This tray hangs under a drone's spine, houses its power board and carries the cargo. With z = 0 at the spine's underside, the centre as origin, the tail toward +Y and the left, as seen from ahead, toward -X, four M3 bolts come down at (±18, ±85) and reach 4 mm below it. The board is 44 x 160 x 2, with a 26 x 7 tab in front. Its top lies at z = -13.4, with M3 screws at (17.5, -75), (-17.5, -32), (17.5, -8) and (-17.5, 75).

Motor plugs, 20.5 x 8.2, leave on the board at y = -63, 4 and 45 on the left and 19 mm further back on the right. A 30 mm fan, with holes at 24 mm, sits behind y = 91, centred at z = -3.5, and must cool 20 W. A cargo carrier, 104 mm long, slides on from behind, latches on the left with a tooth 1.4 mm deep, at y = 76 to 82 and z = -11 to -7, and pulls with 88 N. Build 500 a year.

Warm speed controllers call for ASA, and the plug windows and side grooves make printing simpler than a mould with slides. The pan is 52 x 181 x 21 mm with the fan's seat, and prints with its floor on the bed.

The board rests on a step, 2 mm wide along each side, of which it covers 1 mm, and on bosses with inserts, and the walls above it are 3 mm thick. Corner posts take the four bolts' inserts. Four slots in the nose, each 5 x 11 mm, let air in, and the fan draws it along the whole board.

The carrier hangs in a groove 2.2 mm deep along each side. Each ledge takes 44 N, spread over most of the carrier's length. The groove's roof slopes at 45 degrees, so it needs no support in printing. The grooves flare at the tail to guide the carrier in and end blind in front, which stops it. A notch in the left wall takes the latch.

The model, in CadQuery:

```python
"""Belly pan, drawn with z = 0 under its floor, 21 mm below the spine's underside. Constants that end in _Z are heights above the ground."""

import cadquery as cq

DECK_Z = 83  # the frame's level top above the floor
SPINE_T = 16
SPINE_Z = DECK_Z - SPINE_T
FIT = 0.2  # printed and moulded fits, a side
LEAD_IN = 0.5
INSERT_D, INSERT_L, INSERT_HOLE = 4, 4, 5.5  # M3 heat-set insert and the depth of its hole
SPINE_L = 180
PAN_BOLT = (18, 85)
PAN_W, PAN_L, PAN_R = 52, SPINE_L, 4
PAN_H, PAN_FLOOR, PAN_WALL, PAN_END, PAN_POST = 21, 1.2, 3, 2, 9
PAN_Z = SPINE_Z - PAN_H
VENT_W, VENT_H, PLUG_ROOM = 5, 11, 0.4
FAN_S = 30
FAN_P = 24
FAN_BORE = 27.6
FAN_Y, FAN_Z, FAN_BOSS, FAN_PILOT = 91, 63.5, 8, 2.3  # its seat on the pan's tail
FAN_SCREWS = [(side * FAN_P / 2, FAN_Z - FAN_P / 2) for side in (-1, 1)]
RAIL_Z, RAIL_DEEP, RAIL_TIP = PAN_Z + 2.6, 2.2, 2  # the ledge that the carrier hangs on
TAPER_L = 8
MOUTH_DOWN = 1.6
MOUTH_UP = 2.2
BAY_L = 104
BAY_GAP = 0.3
TOOTH = 1.4
TOOTH_Y = (76, 82)
TOOTH_Z = (56, 60)
PDB_W = 44
PDB_T = 2
PDB_LEDGE = 1
PDB_Z = PAN_Z + 5.6
PDB_TOP = PDB_Z + PDB_T
PDB_SCREWS = [(17.5, -75), (-17.5, -32), (17.5, -8), (-17.5, 75)]
CHANNEL_ROWS, CHANNEL_SHIFT = (-63, 4, 45), 19  # the left sockets' y; the right ones stand behind them
CHANNELS = [(side, y + (side > 0) * CHANNEL_SHIFT) for y in CHANNEL_ROWS for side in (-1, 1)]
MR60_W = 20.5
MR60_H = 8.2
CATCH_PLAY = 0.4  # between a barb or tooth and what it catches on
QUADRANTS = [(-1, -1), (1, -1), (-1, 1), (1, 1)]


def four(point):
    return [(sx * point[0], sy * point[1]) for sx, sy in QUADRANTS]


def rail_profile(side, play, down=0, up=0):
    """The pan's groove: a level ledge under a 45 degree roof. Play, 0 here, would give the carrier's rib. Down and up widen it."""
    tip, root, low, top = PAN_W / 2 - RAIL_DEEP + play, PAN_W / 2 + BAY_GAP, RAIL_Z - down, RAIL_Z + RAIL_TIP - play / 3 + up
    return [(side * u, z) for u, z in ((tip, low), (tip, top), (root, top + root - tip), (root, low))]


def across(y, level):
    """A section of the craft at y, in a piece that stands on this level."""
    return cq.Workplane("XZ", origin=(0, y, -level))


shelf, board = PDB_Z - PAN_Z, PDB_TOP - PAN_Z

fan_boss = cq.Workplane("XY").center(0, FAN_Y - FAN_BOSS / 2).rect(FAN_S, FAN_BOSS).extrude(PAN_H)
pan = (
    cq.Workplane("XY")
    .rect(PAN_W, PAN_L)
    .extrude(PAN_H)
    .edges("|Z")
    .fillet(PAN_R)
    .union(fan_boss)
    .faces("<Z")
    .edges()
    .chamfer(LEAD_IN)
)

# corner posts
posts = (
    cq.Workplane("XY")
    .pushPoints(four((PAN_BOLT[0] + PAN_POST / 2, PAN_BOLT[1] + PAN_POST / 2)))
    .rect(2 * PAN_POST, 2 * PAN_POST)
    .extrude(2 * PAN_H)
    .edges("|Z")
    .fillet(2)
)
fan_block = cq.Workplane("XY").center(0, FAN_Y).rect(FAN_S, 2 * FAN_BOSS).extrude(2 * PAN_H)
for z, width in ((PAN_FLOOR, PDB_W - 2 * PDB_LEDGE), (shelf, PAN_W - 2 * PAN_WALL)):  # the board lies on the step between the two
    cavity = (
        cq.Workplane("XY", origin=(0, 0, z))
        .rect(width, PAN_L - 2 * PAN_END)
        .extrude(PAN_H)
        .cut(posts)
        .cut(fan_block)
    )
    pan = pan.cut(cavity)

pan = pan.union(
    cq.Workplane("XY", origin=(0, 0, PAN_FLOOR)).pushPoints(PDB_SCREWS).circle(4).extrude(shelf - PAN_FLOOR)
)
pan = (
    pan.copyWorkplane(cq.Workplane("XY", origin=(0, 0, shelf)))
    .pushPoints(PDB_SCREWS)
    .cskHole(INSERT_D, INSERT_D + 0.6, 90, INSERT_L + 0.6)
)
pan = (
    pan.copyWorkplane(cq.Workplane("XY", origin=(0, 0, PAN_H)))
    .pushPoints(four(PAN_BOLT))
    .cskHole(INSERT_D, INSERT_D + 0.6, 90, INSERT_HOLE)
)

# windows for the motor plugs
pan = pan.cut(
    cq.Workplane("XY", origin=(0, 0, board + MR60_H / 2))
    .pushPoints([(side * PAN_W / 2, y) for side, y in CHANNELS])
    .box(2 * PAN_WALL + 1, MR60_W + 2 * PLUG_ROOM, MR60_H + 2 * PLUG_ROOM)
)

# air inlet
pan = pan.cut(
    cq.Workplane("XY", origin=(0, -PAN_L / 2, board))
    .rarray(VENT_W + 2, 1, 4, 1)
    .rect(VENT_W, 2 * PAN_END + 1)
    .extrude(VENT_H)
)

# air outlet
pan = pan.cut(across(FAN_Y, PAN_Z).center(0, FAN_Z).circle(FAN_BORE / 2).extrude(FAN_BOSS))
pan = pan.cut(across(FAN_Y, PAN_Z).pushPoints(FAN_SCREWS).circle(FAN_PILOT / 2).extrude(FAN_BOSS - 1))

for side in (-1, 1):  # rails, blind at the front and flared at the tail
    groove = (
        across(-BAY_L / 2, PAN_Z)
        .polyline(rail_profile(side, 0))
        .close()
        .extrude(TAPER_L - (BAY_L + PAN_L) / 2)
    )
    mouth = (
        across(PAN_L / 2 - TAPER_L, PAN_Z)
        .polyline(rail_profile(side, 0))
        .close()
        .workplane(offset=-TAPER_L)
        .polyline(rail_profile(side, 0, MOUTH_DOWN, MOUTH_UP))
        .close()
        .loft(ruled=True)
    )
    pan = pan.cut(groove).cut(mouth)

# the carrier's tooth drops in here
pan = pan.cut(
    cq.Workplane("XY", origin=(-PAN_W / 2, sum(TOOTH_Y) / 2, sum(TOOTH_Z) / 2 - PAN_Z)).box(
        2 * (TOOTH + FIT),
        TOOTH_Y[1] - TOOTH_Y[0] + 2 * CATCH_PLAY,
        TOOTH_Z[1] - TOOTH_Z[0] + 2 * CATCH_PLAY,
    )
)

result = pan
```
